Behind a small window in a sweeping robot's left cover sit the battery isolator and a charging socket. This box lines the space, so that hands and dust stay out of the machine. Origin: the window's centre, on the outer face of the tower's steel side plate; x rearward, z up.

- The cover's opening is 145 x 118 mm. Its inner face is 55 mm out at the centre; it leans in 2.2 degrees toward the top, and out 3.4 degrees toward the rear. This is the floor of a shallow recess, which ends within the opening: in the lowest 18 mm the cover bends outward, by 1 mm at the rear corner and 4 mm at the front one.
- Isolator at x -26, z -3: 72 mm square, 52 mm round behind, four M4 screws on a 56 mm square into the plate, 41 mm deep with its knob.
- Socket at x 37, z -6: M24 thread with a nut, through a 36 mm hole in the plate.
- The pane swings up on a 3 mm rod, 154 mm long, 45 mm above the centre and 8.5 mm behind the cover's face.
- 400 a year.

A deep box with a floor and four thin walls, needed only 400 times a year, still justifies one small mould: no large press, and no slides. I use ABS with 3 mm walls and 1.5 degrees of draft, opening outward.

Inside, it starts at the size of the cover's opening and widens, so its rim hides behind the cover. The rim is cut parallel to the leaning cover and stops 1 mm short of it, and the cover comes off without touching the box. Along the lower edge, where the cover bends outward, a flat rim would fall short: the gap would be about 2 mm at the rear and 5.5 mm at the front, and would let in dust and dropped screws. So the lower wall and the lower ends of the side walls follow the bend 1 mm behind the cover, which makes the lower wall 1 mm deeper at the rear and 4.5 mm at the front.

The floor lies on the steel plate. The isolator's own four screws pass through it, and three more M4 screws hold the other corners. A 54 mm hole clears the isolator's back, and a 24.3 mm hole takes the socket.

The side walls also carry the pane's rod. Its two 3.1 mm holes are drilled afterwards, which keeps the mould simple.

CAD program (build123d, mm):

```python
"""Switch box. Lines the window; its back is screwed to the tower's side plate, under the isolator and the charging socket.

Drawn where it stands in the robot: the brief's origin is at x 651, y -225, z 405, and outward is -y.
"""

from math import cos, radians, sin, tan
from build123d import *

X = Vector(1, 0, 0)
Y = Vector(0, 1, 0)
CLEAR = {3: 3.4, 4: 4.5, 5: 5.5, 6: 6.6, 8: 9}  # clearance holes, ISO 273 medium
WIDTH = 600
BELT = 258
BODY_HALF, LEAN = 296, 2.2  # half width at the belt; the sides lean in by this angle
RECESS_IN = ((756, 364), (343, 364), (436, 843), (756, 881))
RECESS_OUT = ((756, 315), (283, 315), (388, 882), (756, 930))  # the recess's mouth; from its floor to here the cover bends outward
RECESS_DEPTH, RECESS_FADE = 25, 3.4  # depth at its front corner; its floor runs out rearward at this angle
WINDOW_AT, WINDOW = (651, 405), (145, 118)


def tand(a):
    return tan(radians(a))


def sind(a):
    return sin(radians(a))


def cosd(a):
    return cos(radians(a))


def half(z):
    """Half the body's width at a height."""
    return BODY_HALF - (z - BELT) * tand(LEAN)


def shape(points):
    """A flat face through corners (u, v), or (u, v, radius) where the corner is round."""
    corners, ends, edges = [Vector(*p[:2]) for p in points], [], []
    for k, (p, given) in enumerate(zip(corners, points)):
        a, b = (corners[k - 1] - p).normalized(), (corners[(k + 1) % len(points)] - p).normalized()
        r, angle = given[2] if len(given) > 2 else 0, a.get_angle(b) / 2
        ends.append((p + a * (r / tand(angle)), p + b * (r / tand(angle))) if r > 0 else (p, p))
        if r > 0:
            edges.append(Edge.make_three_point_arc(ends[-1][0], p + (a + b).normalized() * (r / sind(angle) - r), ends[-1][1]))
    edges += [Edge.make_line(a[1], b[0]) for a, b in zip(ends, ends[1:] + ends[:1]) if (a[1] - b[0]).length > 1e-6]
    face = Face(Wire(edges))
    return face if face.normal_at().Z > 0 else -face


def disc(d, at=(0, 0)):
    return Face(Wire.make_circle(d / 2, Plane((*at, 0))))


def grid(us, vs):
    return [(u, v) for u in us for v in vs]


def either(v):
    return -v, v


def oblong(w, h, r, at=(0, 0)):
    return shape([(at[0] + i * w / 2, at[1] + j * h / 2, r) for i, j in ((-1, -1), (1, -1), (1, 1), (-1, 1))])


def laid(face, axis, a):
    """A face drawn in (y, z), (x, z) or (x, y), laid square to X, Y or Z at a."""
    return (Plane.YZ.offset(a) if axis == X else Plane.XZ.offset(-a) if axis == Y else Plane.XY.offset(a)) * face


def pad(face, axis, a, b, mode=Mode.ADD):
    """Extrudes one sketch or several along an axis from a to b, in the part that is being built."""
    extrude([laid(f, axis, a) for f in (face if isinstance(face, list) else [face])], b - a, dir=axis, mode=mode)


def pocket(face, axis, a, b):
    pad(face, axis, a, b, Mode.SUBTRACT)


def holes(places, d, axis, a, b):
    """Holes along an axis. One of a screw's own diameter is tapped."""
    pocket([disc(d, p) for p in places], axis, a, b)


def rod(at, way, d, length):
    return Solid.make_cylinder(d / 2, length, Plane(at, z_dir=way))


def cut(*solids):
    add(list(solids), mode=Mode.SUBTRACT)


def flank(side):
    """The leaning side of the body: x as it is, y up the slope (down it on the right), z outward."""
    return Plane((0, side * half(640), 640), x_dir=X, z_dir=(0, side * cosd(LEAN), sind(LEAN))).location * Pos(0, side * 640, 0)


def recess_depth(x):
    return RECESS_DEPTH - (x - RECESS_IN[1][0]) * tand(RECESS_FADE)


RECESS_FLOOR = Pos(RECESS_IN[1][0], 0, -RECESS_DEPTH) * Rot(0, -RECESS_FADE, 0) * Pos(-RECESS_IN[1][0], 0, 0)
FRAME_Y = (222, 225)
ISOLATOR_AT, SOCKET_AT, ISOLATOR_BOLT = (625, 402), (688, 399), 28
ISOLATOR_BOLTS = [(ISOLATOR_AT[0] + u, ISOLATOR_AT[1] + v) for u, v in grid(either(ISOLATOR_BOLT), either(ISOLATOR_BOLT))]
SWITCH_BOX_BOLTS = [(712, 362), (712, 448), (592, 450)]
SIDE = WIDTH / 2
WINDOW_FRAME = flank(-1) * RECESS_FLOOR * Pos((RECESS_FLOOR.inverse() * Pos(*WINDOW_AT, -recess_depth(WINDOW_AT[0]))).position)
WINDOW_AXIS, WINDOW_ROD = (WINDOW[1] / 2 - 14, -8.5), (3, WINDOW[0] + 9)  # the axis: up from the middle, and outward
LINER_RIM, LINER_WALL = 4.5, 3  # the rim's depth behind the cover's outer face, which leaves 1 mm; the box's own wall


def beyond_rim(x):
    """A section of what is cut away: the rim stays 1 mm behind the cover, and follows its bend below the recess's floor."""
    floor, bend, foot = -recess_depth(x) - LINER_RIM, RECESS_IN[0][1] - 0.5, RECESS_OUT[0][1] - 0.5  # inside, the cover bends 0.5 lower
    return laid(shape([(foot, -LINER_RIM), (bend, floor), (500, floor), (500, 50), (foot, 50)]), X, x).outer_wire()


def liner_form(wall=0.0):
    at, back = (WINDOW_FRAME.position.X, WINDOW_FRAME.position.Z), -FRAME_Y[1]
    with BuildPart() as form:
        loft([laid(oblong(WINDOW[0] + 2 * grow, WINDOW[1] + 2 * grow, 5 + grow, at), Y, y) for y in (back - wall, -SIDE) for grow in [LINER_WALL - wall + (back - y) * tand(1.5)]], ruled=True)
        if wall:
            fillet(form.edges().group_by(Axis.Y)[-1], wall / 2)
        else:
            cut(flank(-1) * Solid.make_loft([beyond_rim(x) for x in (560, 740)], True))
    return form.part


back = -FRAME_Y[1]
with BuildPart() as liner:
    add(liner_form())
    cut(liner_form(LINER_WALL))
    cut(WINDOW_FRAME * rod((-WINDOW[0], *WINDOW_AXIS), X, WINDOW_ROD[0] + 0.1, 2 * WINDOW[0]))
    holes(SWITCH_BOX_BOLTS + ISOLATOR_BOLTS, CLEAR[4], Y, back - 4, back + 1)
    pocket([disc(54, ISOLATOR_AT), disc(24.3, SOCKET_AT)], Y, back - 4, back + 1)

result = liner.part
```
